A camera drone has a slide-in battery, and this part carries it over the main board. x runs across from the centre, y to the tail, z up from the ground.
- Battery: 37 wide, 80.5 long, 84 g. It enters at the tail and stops with its front at y = -10, underside at z = 21.8.
- Its side latches, behind y = 44 and above z = 24.9, must move freely.
- The battery plug, 16 x 7, centred at x = 0, z = 32.9, has a groove for a wall between y = -12.45 and -10.9.
- Main board: top at z = 18.3, holes at (±14.3, 0.5) and (±14.3, 41) for 1.7 mm screws from above, heads 3.2 x 1.4.
- A shell rib at z = 20.5 supports the tail end. Room: x = ±22, y up to 66.8.
- Motor leads, 1.2 thick, cross the board at y = 53.8 within x = ±10 and need holding down.
- Landings reach 3 g. 50,000 a year.

The battery needs a guide, a stop and a plug in line with it, so one open trough does all three. It is moulded in ABS with 1.2 mm walls: a landing loads the floor with only 0.084 × 9.81 × 3 = 2.5 N. The hand that pushes the battery home loads the two stops more, with perhaps 30 N. If 15 N meets each at its top, 5 mm over the floor, about 11 mm of the front wall's width bends with 6 × 15 × 5 / (11 × 1.2²) = 28 MPa, and ABS yields at about 40.

The sides leave about 0.2 mm each side at the floor. They fall from z = 38 at the front to 30, and then to 24.6 behind y = 43, which clears the latches by 0.3 mm. The rails run on to the tail and end in ramps 3 mm long and 0.4 mm deep, so the battery finds its way in. Two ribs at the front stop it.

The front wall rises to z = 38 with a notch open at the top, so the plug drops in; glue keeps it down. Four hollow feet stand on the board, and their wells sink the screw heads below the battery. A rib under the floor ends 1.1 mm over the board and presses the 1.2 mm leads down. The floor has three windows.

The part in FreeCAD (millimetres):

```python
"""Battery tray."""

import math
import FreeCAD as App
import Part
from FreeCAD import Vector

WALL = 1.2
DRAFT = 0.7
SLOPE = math.tan(math.radians(DRAFT))
SHUT_LEAN = math.tan(math.radians(3))  # of the edges of notches and the ends of rails, where the mould's halves shut on each other
RUN_ON = 25  # such notches are drawn so far past their wall, since the parting follows them out of the mould
COVE, RIB_COVE = 0.6, 0.3  # radii of inside corners between walls, and at the roots of the feet
PLAY = 0.25  # running clearance between mouldings
CLEAR = 1.9
WELL = 3.6
PCB = 1.0
RIGHT, LEFT = 1, -1
SIDES = (RIGHT, LEFT)
TAIL = 68
WAIST = 24.9
BOARD_Z = 17.3
TRAY_SCREWS = [(14.3, 0.5), (14.3, 41)]
LEAD_CLAMP, PHASE_LEAD = 53.8, 1.2  # a rib of the tray presses the rear motors' leads on the board
BATTERY = Vector(0, -10, 32.9)
BATTERY_W = 37
BATTERY_H = 22.2
CONTACT_W = 16
CONTACT_H = 7
LATCH_H = 8
TRAY_FRONT, TRAY_BACK, TRAY_TOP = BATTERY.y - 1, TAIL - WALL - 0.2, 38
TRAY_FLOOR = BATTERY.z - BATTERY_H / 2 - 0.1
TRAY_RAIL, RAMP_L, RAMP_H = BATTERY.z - LATCH_H - 0.3, 3, 0.4  # its sides run on under the latches to the tail, and end in ramps
TRAY_LINE = [(-6, TRAY_TOP), (4, 30), (37, 30), (43, TRAY_RAIL)]


def mirrored(half):
    """A whole outline from its right-hand corners."""
    return [*half, *((-x, z, r) for x, z, r in reversed(half))]


def pairs(*points):
    """The points, and their mirror images across x = 0."""
    return [(side * p[0], *p[1:]) for p in points for side in SIDES]


def outline(corners, y=0):
    """A closed wire of lines and arcs through the corners (x, z, radius), at y."""
    points = [Vector(c[0], y, c[1]) for c in corners]
    bends = []
    for k, p in enumerate(points):
        a = (p - points[k - 1]).normalize()
        b = (points[(k + 1) % len(points)] - p).normalize()
        r = corners[k][2] if len(corners[k]) > 2 else 0
        if r:
            angle = a.getAngle(b)
            run = r * math.tan(angle / 2)
            middle = p + (b - a).normalize() * (r / math.cos(angle / 2) - r)
            bends.append((p - a * run, middle, p + b * run))
        else:
            bends.append((p, None, p))
    edges = []
    for (start, middle, stop), following in zip(bends, bends[1:] + bends[:1]):
        if middle is not None:
            edges.append(Part.Arc(start, middle, stop).toShape())
        edges.append(Part.LineSegment(stop, following[0]).toShape())
    return Part.Wire(edges)


def drafted(x0, x1, y0, y1, z0, z1, inset=0):
    """Full size at z0, narrowing toward z1."""
    levels = []
    for z, i in ((z0, inset), (z1, inset + SLOPE * abs(z1 - z0))):
        points = [Vector(x0 + i, y0 + i, z), Vector(x1 - i, y0 + i, z),
                  Vector(x1 - i, y1 - i, z), Vector(x0 + i, y1 - i, z)]
        levels.append(Part.makePolygon(points + points[:1]))
    return Part.makeLoft(levels, True, True)


def along_x(corners, x0, x1):
    """A prism of an outline in y and z."""
    points = [Vector(x0, y, z) for y, z in corners]
    return Part.Face(Part.makePolygon(points + points[:1])).extrude(Vector(x1 - x0, 0, 0))


def along_y(corners, y0, y1):
    """A prism of an outline in x and z."""
    return Part.Face(outline(corners, y0)).extrude(Vector(0, y1 - y0, 0))


def coved_peg(d, z0, z1):
    """A boss that stands on a wall at z0, with a cove round its root."""
    r, sunk, out = d / 2, z0 - math.copysign(0.3, z1 - z0), d / 2 + RIB_COVE + 0.1
    profile = outline([(0, sunk), (out, sunk), (out, z0), (r, z0, RIB_COVE), (r - SLOPE * abs(z1 - z0), z1), (0, z1)])
    return Part.Face(profile).revolve(Vector(0, 0, 0), Vector(0, 0, 1), 360)


def beneath(line):
    """All that lies under a side line (y, z), which runs on level at both ends."""
    line = [(-130, line[0][1]), *line, (110, line[-1][1])]
    return along_x([*line, (110, -30), (-130, -30)], -70, 70)


def tray_body(inset=0):
    half = BATTERY_W / 2 + PLAY + WALL + 0.1
    return drafted(-half, half, TRAY_FRONT - WALL - 0.1, TRAY_BACK + 2 * inset, TRAY_TOP + 1 + inset, TRAY_FLOOR - WALL + inset, inset - 0.1)


def tray_mouth():
    """The ramps that lead the battery in."""
    half = BATTERY_W / 2 + PLAY
    ends = [outline(mirrored([(half + grow, TRAY_FLOOR - grow, COVE), (half + grow + 0.1, TRAY_RAIL + 1, 0)]), y)
            for y, grow in ((TRAY_BACK - 2 * RAMP_L, -RAMP_H), (TRAY_BACK + RAMP_L, 2 * RAMP_H))]
    return Part.makeLoft(ends, True, True)


def tray_notch():
    """For the battery's plug."""
    half, low = CONTACT_W / 2, BATTERY.z - CONTACT_H / 2
    return along_y(mirrored([(half, low, 0), (half + SHUT_LEAN * (TRAY_TOP + 1 - low), TRAY_TOP + 1, 0)]), TRAY_FRONT - RUN_ON, TRAY_FRONT + 1)


def tray_end():
    """Leans the ends of the rails."""
    end, low, top = TRAY_BACK, TRAY_FLOOR - 2 * WALL, TRAY_RAIL + 1
    return along_x([(end - SHUT_LEAN * (top - low), low), (end + 2, low), (end + 2, top), (end, top)], -WAIST, WAIST)


top = BOARD_Z + PCB
tray = tray_body().cut(tray_body(WALL))

# the inside corners between floor, sides and front
corners = [e for e in tray.Edges
           if TRAY_FLOOR - 0.1 < e.CenterOfMass.z < TRAY_TOP
           and TRAY_FRONT - 0.5 < e.CenterOfMass.y < TRAY_BACK - 1]
tray = tray.makeFillet(COVE, corners)
tray = tray.common(beneath(TRAY_LINE))
for tool in (tray_mouth(), tray_end(), tray_notch()):
    tray = tray.cut(tool)

ribs = [drafted(-11, 11, LEAD_CLAMP - 0.6, LEAD_CLAMP + 0.6, TRAY_FLOOR - 0.5, top + PHASE_LEAD - 0.1)]
for x0, x1 in ((13, 14.2), (-14.2, -13)):
    ribs.append(drafted(x0, x1, TRAY_FRONT - 0.6, BATTERY.y + 0.03, TRAY_FLOOR - 0.3, TRAY_FLOOR + 5))  # stops for the battery

bosses, holes = [], []
well_top, well_floor = TRAY_FLOOR + 1, top + WALL
well_r = (WELL + 0.1) / 2
for x, y in pairs(*TRAY_SCREWS):
    bosses.append(coved_peg(WELL + 2.2, TRAY_FLOOR - WALL, top).translated(Vector(x, y, 0)))
    holes.append(Part.makeCone(well_r - SLOPE * (well_top - well_floor), well_r, well_top - well_floor, Vector(x, y, well_floor)))
    holes.append(Part.makeCylinder(CLEAR / 2, TRAY_FLOOR - top, Vector(x, y, top)))
tray = tray.multiFuse(ribs + bosses).removeSplitter()

for y in (2, 18, 34):
    window = Part.makeBox(18, 12, WALL, Vector(-9, y - 6, TRAY_FLOOR - WALL))
    holes.append(window.makeFillet(2, [e for e in window.Edges if e.BoundBox.ZLength > WALL / 2]))
for hole in holes:
    tray = tray.cut(hole)

result = tray.removeSplitter()
Part.show(result)
```
